- Carries the two earth clamps of a surge arrester, outdoors.
- Datum: the arrester's axis, and the top of the foot plate on which the part lies.
- Foot: a channel, flat for 41 mm inside, with cheeks that end at 147 from the axis. One M12 bolt with a 37 mm washer holds the part, anywhere from 111 to 135 out.
- Support surface: 5 below the datum.
- Clamps: two M12 eyebolts. Shanks reach 41 beyond the mounting face, with nuts at the back; eyes stand 58 in front when open. A small M4 screw, 12 from each shank, keeps its saddle from turning.
- The holes must also serve as a NEMA pad: 14.3 at 44.45.
- Nuts are tightened to 20 Nm. Fault current 10 kA for 0.2 s.
- 2,000 a year.

The clamps need depth on both sides of their plate, and that sets the angle. Laid flat, the shanks would hit the support. Upright, the open eyes would hit the foot's cheeks. At 50° the shanks end about 16 mm above the support and the eyes clear the cheeks.

A tongue 40 wide fits between the foot's bends. Past the cheeks, from 148, the plate widens to 76 for both holes, which sit 48 up the slope. The slot is 14 wide and covers bolt positions from 111 to 135.

The least section is beside that slot: 26 × 5 = 130 mm². Steel needs roughly 60 for this current.

With one bend and a laser-cut outline in 5 mm S235, no die is needed at 2,000 a year. The two M4 holes are tapped 12 up the slope from the clamp holes and plugged while the part is galvanised.

CAD program (CadQuery, mm):

```python
"""Earth bracket."""

from math import cos, radians, sin, tan
import cadquery as cq

BOLT_HOLE = 14
PLATE_T, BEND_R, CUT_R = 5, 5, 3
SLOT_FROM = 111
SLOT_TO = 135
BRACKET_W, BRACKET_HEEL, BRACKET_SHOULDER, BRACKET_KNEE = 76, 92, 148, 161
BRACKET_TONGUE_W, BRACKET_ANGLE, BRACKET_RISE = 40, 50, 73
PAD_HOLE, PAD_PITCH, PAD_AT = 14.3, 44.45, 48
SCREW_X = 12
SCREW_D = 4


def both_sides(corners):
    return corners + [(x, -y) for x, y in reversed(corners)]


PAD = cq.Plane(origin=(BRACKET_KNEE, 0, PLATE_T),
               xDir=(cos(radians(BRACKET_ANGLE)), 0, sin(radians(BRACKET_ANGLE))),
               normal=(-sin(radians(BRACKET_ANGLE)), 0, cos(radians(BRACKET_ANGLE))))
PAD_HOLES = [(PAD_AT, side * PAD_PITCH / 2) for side in (-1, 1)]
SCREW_HOLES = [(x + SCREW_X, y) for x, y in PAD_HOLES]


def bracket_outline(end):
    wide, narrow = BRACKET_W / 2, BRACKET_TONGUE_W / 2
    return both_sides([(BRACKET_HEEL, narrow), (BRACKET_SHOULDER, narrow), (BRACKET_SHOULDER, wide), (end, wide)])


outline = (
    cq.Workplane("XY")
    .polyline(bracket_outline(BRACKET_KNEE + BRACKET_RISE)).close()
    .extrude(BRACKET_RISE)
    .edges("|Z and (not >X)").fillet(CUT_R)
    .moveTo((SLOT_FROM + SLOT_TO) / 2, 0)
    .slot2D(SLOT_TO - SLOT_FROM + BOLT_HOLE, BOLT_HOLE)
    .cutThruAll()
)

# The bent plate, seen from the side
outer_knee = BRACKET_KNEE + PLATE_T * tan(radians(BRACKET_ANGLE / 2))
tip_x = BRACKET_KNEE + BRACKET_RISE * cos(radians(BRACKET_ANGLE))
tip_z = PLATE_T + BRACKET_RISE * sin(radians(BRACKET_ANGLE))
bracket = (
    cq.Workplane("XZ")
    .polyline([
        (BRACKET_HEEL, 0),
        (outer_knee, 0),
        (tip_x + PLATE_T * sin(radians(BRACKET_ANGLE)), tip_z - PLATE_T * cos(radians(BRACKET_ANGLE))),
        (tip_x, tip_z),
        (BRACKET_KNEE, PLATE_T),
        (BRACKET_HEEL, PLATE_T),
    ]).close()
    .extrude(BRACKET_W / 2, both=True)
    .edges(cq.selectors.NearestToPointSelector((BRACKET_KNEE, 0, PLATE_T))).fillet(BEND_R)
    .edges(cq.selectors.NearestToPointSelector((outer_knee, 0, 0))).fillet(BEND_R + PLATE_T)
    .intersect(outline)
)

result = (
    bracket.copyWorkplane(cq.Workplane(PAD))
    .pushPoints(PAD_HOLES).hole(PAD_HOLE, PLATE_T)
    .pushPoints(SCREW_HOLES).hole(SCREW_D, PLATE_T)
)
```
